Condensate and cleaning liquid collect on the floor of a centrifuge's chilled bowl. We need the outlet that leads them into a hose.

Datum is the inner face of the floor, with depths measured downwards.
- Bowl: 1 mm stainless 304 sheet with a 24 mm round hole. Users wipe this floor, so nothing may stand above it.
- Foam: lies under the floor down to 25 mm and should close tightly round the outlet. From 11 mm down it leaves a 28 mm wide well for the hose.
- Shelf: continues the 28 mm opening from 25 to 28 mm.
- Hose: 6 mm bore, 8 mm outside, pushed on from below after foaming.

Liquid runs by its own weight, through a passage of at least 3.5 mm. It is water or 70% ethanol, and the bowl works between −9 and +40 °C. The joint with the bowl must stay tight for good. Plan for 1,500 a year.

I turn this from 304, the bowl's own steel, so that it can be welded in and polished level with the floor.

A 23.9 mm head, 1 mm high, fills the hole and ends flush, so water meets no rim. Below it a 28 mm flange bears on the underside of the sheet, 2 mm beyond the hole all round. The top is dished from 22 mm across down to 2.5 mm deep, which leads water towards the 4 mm bore.

Under the flange a 10 mm collar reaches down to 11 mm. The foam closes round this collar, and the hose end stops against its shoulder.

The hose spigot is 15 mm long and stands free in the well. Its tip is 5.8 mm, so it enters the 6 mm hose, and it widens to 7.2 mm, which stretches the hose by 20% and makes it grip. It ends 26 mm down, still inside the shelf's opening, where the hose can be pushed on from below.

The model, in OpenSCAD:

```openscad
// Drain nipple.

$fn = 96;

bowl_t = 1;
nipple_outside = [[2.9, -26], [3.6, -21], [3.6, -11], [5, -11], [5, -4], [14, -4], [14, -bowl_t]];
nipple_head = 11.95;  // its head lies flush in the floor
nipple_dish = [[11, 0], [4, -2.5], [2, -2.5]];

// A body of revolution about z from [radius, z] corners.
module turned(points) {
    rotate_extrude()
        polygon(points);
}

turned(concat(
    [[2, nipple_outside[0][1]]],
    nipple_outside,
    [[nipple_head, -bowl_t], [nipple_head, 0]],
    nipple_dish
));
```
